- Job: cross member at each end of an underwater crawler, carrying thrusters, lamps, camera and cover.
- Datum: beam centre; x across it, y along it, mm.
- Side plates stand 625 apart; each holds the beam's end with two M8 screws at x ±15.
- The foam cover lies flat on the top face and is held by M10 screws at y ±278.
- Below, from screws put in from above: two thrusters, each with four M5 on a 24 square at y ±155, turned 30° in opposite senses; two lamps, M5 at x ±12, y ±48.
- Threads needed: camera bracket M6, y ±22; ballast M8, x ±14, y ±262; added sensors M8, x ±12, y 0; cable clip M5, y −90.
- Each thruster pushes 118 N, 74 below the beam. Sensors weigh 5 kg.
- Sea water; 40 a year.

The loads are small, so the screws set the section. A thruster's turned square reaches 16.4 mm from the centreline, and its countersunk heads reach 22 mm. A bar 50.8 mm wide leaves 3.4 mm outside them.

The thickness of 15.875 mm leaves 3.9 mm of metal either side of the M8 threads in the ends, and gives the cover's M10 screws one and a half diameters of thread.

All screws that pass down through the beam are countersunk, because the cover lies on that face. The other upright holes are tapped right through, so they can be used from above or below.

Stock flat bar in 6061-T6 already has the right section. It is sawn to 625 mm, drilled and tapped, then hard anodised against the sea.

The model, in CadQuery:

```python
"""End beam."""

import math
import cadquery as cq

INSIDE_Y = 312.5
BEAM_W, BEAM_T, BEAM_SCREW_PITCH = 50.8, 15.875, 30
PAYLOAD_PITCH = 24  # two M8 threads under the cover's slot
COVER_SCREW_Y = 278
PAD_PITCH = 24
CORNER_Y = 155
CORNER_ANGLE = 30
TRIM_Y = 262
TRIM_PITCH = 28
BRACKET_SCREW_Y = 22
LAMP_SCREWS = (-12, 12)
LAMP_Y = 48
TETHER_CLIP_Y = -90
PITCH = 1.25
CORE = 6.8
CLEAR = 5.5
SINK = 11.2  # ISO 10642 heads


def sin(degrees):
    return math.sin(math.radians(degrees))


def cos(degrees):
    return math.cos(math.radians(degrees))


def ring_of(diameter, angles):
    return [(diameter / 2 * cos(a), diameter / 2 * sin(a)) for a in angles]


def spread(count, first=0):
    return [first + 360 * k / count for k in range(count)]


CORNER_SCREWS = [(x, s * CORNER_Y + y) for s in (1, -1) for x, y in ring_of(PAD_PITCH * math.sqrt(2), spread(4, 45 - s * CORNER_ANGLE))]
LAMP_PLACES = [(x, s * LAMP_Y) for s in (1, -1) for x in LAMP_SCREWS]


def make_end_hole(size, depth):
    """A blind tapped hole along +y, with its mouth at the origin."""
    bottom = depth + 3 * PITCH
    return (
        cq.Workplane("XY")
        .polyline([
            (0, 0),
            (size / 2, 0),
            (size / 2, depth),
            (CORE / 2, depth),
            (CORE / 2, bottom),
            (0, bottom + 0.6 * CORE / 2),
        ])
        .close()
        .revolve(360, (0, 0), (0, 1))
    )


def make_end_beam():
    bar = (
        cq.Workplane("XY")
        .box(BEAM_W, 2 * INSIDE_Y, BEAM_T)
        .faces(">Z")
        .workplane(origin=(0, 0, 0))
        .pushPoints(CORNER_SCREWS + LAMP_PLACES)
        .cskHole(CLEAR, SINK, 90)
        .pushPoints([(0, COVER_SCREW_Y), (0, -COVER_SCREW_Y)])
        .hole(10)
        .pushPoints([(0, BRACKET_SCREW_Y), (0, -BRACKET_SCREW_Y)])
        .hole(6)
        .rarray(TRIM_PITCH, 2 * TRIM_Y, 2, 2)
        .hole(8)
        .pushPoints([(PAYLOAD_PITCH / 2, 0), (-PAYLOAD_PITCH / 2, 0)])
        .hole(8)
        .pushPoints([(0, TETHER_CLIP_Y)])
        .hole(5)
    )
    for k in (1, -1):
        end_hole = make_end_hole(8, 18).translate((k * BEAM_SCREW_PITCH / 2, -INSIDE_Y, 0))
        bar = bar.cut(end_hole).cut(end_hole.mirror("XZ"))
    return bar


result = make_end_beam()
```
